The third stage is the middle shell of the jet stack in an oil diffusion pump. Its skirt turns vapour from the jet base downward as the third ring jet, and its neck feeds the second jet.

Take heights from the jet base's top face. The base is 102 mm outside there, has vapour holes 20 mm below, and is 144 mm wide from 49 mm below. The pump's bore is 193 mm from 25 mm below and wider above, and gas must pass between it and the skirt. The second stage stands 88 mm up, with a 68.7 mm collar; its skirt ends 48 mm up at 102 mm bore. A 50.8 mm tube for the top jet hangs from this part's top and runs down its middle. The second jet wants about 460 mm² of vapour passage. A drip shield with an 80.35 mm hole fits round the neck, 28 mm up.

A bad vent sends 280 N up through the stack. Silicone vapour at up to 240 °C; washed in solvent. 400 a year.

Neck, seat and skirt are one 1 mm shell of 304. It widens all the way down, so it can be spun over a single former, and there is no joint between the two jets to leak vapour.

The seat rests on the jet base, and a collar of 102.7 mm bore centres it with 0.35 mm a side. From there the skirt opens at 30° to a 166 mm lip. That leaves an 11 mm ring for vapour inside, and 12.6 mm outside for the gas being pumped.

The upper neck is 68 mm outside, to enter the second stage's collar. Twelve 7 mm holes there give 462 mm². The space round the central tube is π × (33² − 25.4²) = 1,390 mm², three times as much, so the holes set the flow. Below them the neck widens to 80 mm, which leaves the second jet an 11 mm ring as well.

Between the holes 126 mm² of metal remains: 280 / 126 = 2.2 MPa in a bad vent. The flat top, which bends, is still to be tested.

CAD program (build123d, mm):

```python
"""Third stage, drawn upside down: z runs downward from the underside of its flat top, and the jet base's top face lies at z = 87."""

from build123d import *

WELD_PLAY = 0.35  # on the diameter, where spun, cut or drawn pieces are welded in
JET_T = 1
CHIMNEY_D = 50.8
THIRD_STAGE = [((CHIMNEY_D + WELD_PLAY) / 2, 0), (33, 0), (33, 18), (39, 24), (39, 87), (51.35, 87), (51.35, 94), (83, 149)]
THIRD_PORTS = (12, 7, THIRD_STAGE[1][0], 12)
X = Vector(1, 0, 0)
Z = Vector(0, 0, 1)


def facing(azimuth, r, z):
    """A plane that faces away from the pump's axis, with y along Z."""
    out = X.rotate(Axis.Z, azimuth)
    return Plane(out * r + Z * z, Z.cross(out), out)


def strip(line, thickness, radius):
    """The section of a sheet that lies to the right of a line with rounded corners."""
    with BuildSketch() as s:
        with BuildLine():
            FilletPolyline(*line, radius=radius)
            offset(amount=thickness, side=Side.RIGHT)
        make_face()
    return s.sketch


def spun(inside, thickness=JET_T, radius=None):
    with BuildPart() as p:
        with BuildSketch(Plane.XZ):
            add(strip(inside, thickness, radius or 3 * thickness))
        revolve()
    return p.part


def port_places(ports):
    count, _, radius, depth = ports
    return [facing(360 * (k + 0.5) / count, radius + JET_T, depth) for k in range(count)]


def ported(inside, *rings):
    """A jet shell with rings of holes for vapour or oil."""
    with BuildPart() as p:
        add(spun(inside))
        for ports in rings:
            with Locations(*port_places(ports)):
                Hole(ports[1] / 2, 3)
    return p.part


result = ported(THIRD_STAGE, THIRD_PORTS)
```
